Two glass-braided heater leads, 6 mm across side by side, leave a pocket in the underside of a 350 °C plate and must pass two earthed steel sheets without touching them or getting wet. Please design the sleeve; 3,000 a year.

Heights from the upper face of the lower sheet:
- lower sheet, 1 mm thick, with a 15 mm hole; a grommet's rim lies below it at −7;
- upper sheet, from 8 to 9, with a 15 mm hole in line;
- insulation up to 25.5, also with a 15 mm hole;
- plate's underside at 29, with a pocket 20 mm square and 15 deep above the hole. The plate moves 0.5 mm sideways as it heats.

The sleeve goes in while the sheets are being stacked and must then stay put without fasteners. Nothing may press on it.

Close to a 350 °C plate the sleeve has to be ceramic. Steatite insulates, and a plain stepped tube can be dry-pressed and used as fired, provided the fits are loose.

The tube is 14 mm outside, 0.5 mm clear of each hole all round, with an 8 mm bore for the pair of leads. It runs from 3 mm below the datum to 31 above, 34 mm in all. The top therefore stands 2 mm inside the pocket, where drips from the plate's edge cannot fall into it, with 3 mm of side room for the plate's movement. The lower end stands 2 mm proud of the sheet.

A collar of 18 mm is too big for either hole and traps the sleeve between the sheets. It is 7.2 mm high in a gap of 8, so it is never clamped. Both ends are chamfered 0.5 mm outside and in, to spare the braid.

The part in OpenSCAD (millimetres):

```openscad
// Long lead bush. Sheathes leads from under the lower sheet (the guard) to just inside the plate's pocket.
// The part's z = 0 is the lower sheet's upper face; past_z and the heights named _Z count from the bench.

$fn = 96;

T = 1;
FOOT_H = 10;
TOP_Z = FOOT_H + 90;
PLATE_T = 20;
PILLAR_H = 20;
SPACER_H = 8;
PLATE_Z = TOP_Z - PLATE_T;
LINER_Z = PLATE_Z - PILLAR_H - T;
GUARD_Z = LINER_Z - SPACER_H - T;
BUSH_D = 14;
LONG_BUSH_BORE = 8;
BUSH_COLLAR = 18;
BUSH_PROUD = 2;
past_z = PLATE_Z;
bore = LONG_BUSH_BORE;

rim = 0.5;  // chamfer on the end rims, inside and out
bottom = -T - BUSH_PROUD;
top = bottom + past_z - GUARD_Z + 2 * BUSH_PROUD;
collar_h = SPACER_H - 0.8;

module bush() {
    rotate_extrude()
        polygon([
            [bore / 2 + rim, bottom],
            [BUSH_D / 2 - rim, bottom],
            [BUSH_D / 2, bottom + rim],
            // captive between the lower sheet (guard) and the upper (liner), never clamped
            [BUSH_D / 2, 0],
            [BUSH_COLLAR / 2, 0],
            [BUSH_COLLAR / 2, collar_h],
            [BUSH_D / 2, collar_h],
            [BUSH_D / 2, top - rim],
            [BUSH_D / 2 - rim, top],
            [bore / 2 + rim, top],
            [bore / 2, top - rim],
            [bore / 2, bottom + rim]
        ]);
}

bush();
```
